A hollow robot drive shaft is welded up from two steel tubes, 20 mm outside and 16 mm inside, and this part joins them end to end, 200 times a year. A separate 10 mm shaft runs through it at 3,000 rpm and would whirl without support here, so the part also holds a bronze bush, 14 mm outside and 16 mm long, which is pushed in through the front tube once that is welded. The joint passes 1.6 N m, and the finished shaft must slide through a 25 mm bore.

The part has to weld to plain steel tube and hold a bush true to it, so I turn it from S355, which welds without preheating at this size.

The middle is 20 mm across and 20 mm long, flush with the tubes. A 12 mm spigot on each side, 0.04 mm under the tube's bore, lines the tubes up before welding.

The bore is 12 mm, which clears the inner shaft by 1 mm all round. From the front it is opened to 14 mm for 16 mm of depth. That makes a shoulder to press the bush against, and the bush passes the 16 mm tube easily.

Round this seat the front spigot is only 1 mm thick, though the tube backs it up. The front weld also lies over the seat and may shrink it, so the seat needs a gauge check before the bush goes in.

The part in FreeCAD (millimetres):

```python
"""Steady sleeve."""

import FreeCAD as App
import Part
from FreeCAD import Vector

LEAD_IN = 0.5  # chamfer on the outside edges; those in the bore are 0.3
PLAY = 0.04  # taken off a spigot or shaft that slips into an H7 bore


def stepped(start, *steps, inside=False, edge=LEAD_IN):
    """A turned outline (r, z) from start through (diameter, end) steps, with a lead-in on every edge that stands out."""
    points, way = [], -1 if inside else 1
    for k, (d, end) in enumerate(steps):
        falls = [min(edge, way * (d - steps[n][0]) / 2 - 0.2) if 0 <= n < len(steps) else edge for n in (k - 1, k + 1)]
        points += [(d / 2 - way * falls[0], start), (d / 2, start + falls[0])] if falls[0] > 0 else [(d / 2, start)]
        points += [(d / 2, end - falls[1]), (d / 2 - way * falls[1], end)] if falls[1] > 0 else [(d / 2, end)]
        start = end
    return points


OUTER_D = 20
STUB_BORE = 12
SHAFT_TUBE_ID = 16
STUB_SPIGOT = 12
STEADY_D, STEADY_L, STEADY_SLEEVE_L = 14, 16, 20
STEADY_SEAT = STEADY_SLEEVE_L + STUB_SPIGOT - STEADY_L
STEADY_SLEEVE_OUTSIDE = stepped(-STUB_SPIGOT, (SHAFT_TUBE_ID - PLAY, 0), (OUTER_D, STEADY_SLEEVE_L), (SHAFT_TUBE_ID - PLAY, STEADY_SEAT + STEADY_L))
STEADY_SLEEVE_INSIDE = stepped(-STUB_SPIGOT, (STUB_BORE, STEADY_SEAT), (STEADY_D, STEADY_SEAT + STEADY_L), inside=True, edge=0.3)

points = [Vector(r, 0, z) for r, z in STEADY_SLEEVE_OUTSIDE + STEADY_SLEEVE_INSIDE[::-1]]
profile = Part.Face(Part.makePolygon(points + points[:1]))
piece = profile.revolve(Vector(0, 0, 0), Vector(0, 0, 1), 360)

result = piece
Part.show(result)
```
